- Job: a dark window in a toy drone's roof. Status lamps below must show through it; the electronics must not.
- Datum: middle of the panel's underside, x to the tail, z up.
- Seat: a recess of 15.3 x 11.5 mm with 0.8 mm corners, falling 11.6 degrees toward the tail, in a frame 0.9 mm deep.
- Two upright holes of 1.75 mm at x = ±5.4, y = 0, run through 3.4 mm bosses that end 2 mm below the seat.
- The lamps shine up through an opening in the recess's floor, 6 mm along x and 7 mm along y, centred on the datum.
- A sensor's foam pad below reaches up to z = -5.1.
- Load: handling only. It is never removed, and nothing may show on top.
- The mould opens vertically, without side cores.
- Needed: 200,000 a year.

Lamps have to shine through a piece that otherwise looks black, so I mould it in smoked polycarbonate. The plate is 15 x 11.2 mm, which leaves 0.15 mm all round in the recess, and 1 mm thick, almost flush with the frame.

Two 1.6 mm pegs pass through the roof and are heat-staked underneath, which needs no screw or glue and leaves the top clean. The pegs stand upright although the plate slopes, so they leave the mould in its straight pull and enter the holes from above.

Each finished head is 2.8 mm across and 0.8 mm high, within its 3.4 mm boss. That takes about 2.5 mm of extra peg before staking: 4.9 mm³ of head over 2.0 mm² of peg. The lower head ends at z = -3.9, about 1.2 mm above the foam.

The model, in build123d:

```python
"""Icon panel."""

import math
from build123d import *

LOW = (Align.CENTER, Align.CENTER, Align.MIN)
HIGH = (Align.CENTER, Align.CENTER, Align.MAX)
SIDES = (-1, 1)
PANEL_SLOPE = 11.6
PANEL_L = 15
PANEL_W = 11.2
PANEL_T = 1
PANEL_PEG_X, PANEL_PEG_D, PANEL_PEG_L, STAKE_D, STAKE_H = 5.4, 1.6, 2, 2.8, 0.8
PANEL_PEG_ENDS = [(s * PANEL_PEG_X, 0, -PANEL_PEG_L - s * PANEL_PEG_X * math.tan(math.radians(PANEL_SLOPE))) for s in SIDES]


def panel_pegs(d, beyond):
    """The icon panel's two upright pegs, about its middle; they reach so far beyond the roof's bosses."""
    with BuildPart() as pegs:
        with Locations(*[(x, y, z - beyond) for x, y, z in PANEL_PEG_ENDS]):
            Cylinder(d / 2, beyond + PANEL_PEG_L + PANEL_T / 2, align=LOW)
    return pegs.part


def icon_plate(beyond):
    with BuildPart() as panel:
        with BuildSketch(Plane(Location((0, 0, 0), (0, PANEL_SLOPE, 0)))):
            RectangleRounded(PANEL_L, PANEL_W, 0.7)
        extrude(amount=PANEL_T, dir=(0, 0, 1))
        add(panel_pegs(PANEL_PEG_D, beyond))
    return panel.part


with BuildPart() as panel:
    add(icon_plate(0))
    with Locations(*PANEL_PEG_ENDS):  # heads staked under the roof
        Cylinder(STAKE_D / 2, STAKE_H, align=HIGH)

result = panel.part
```
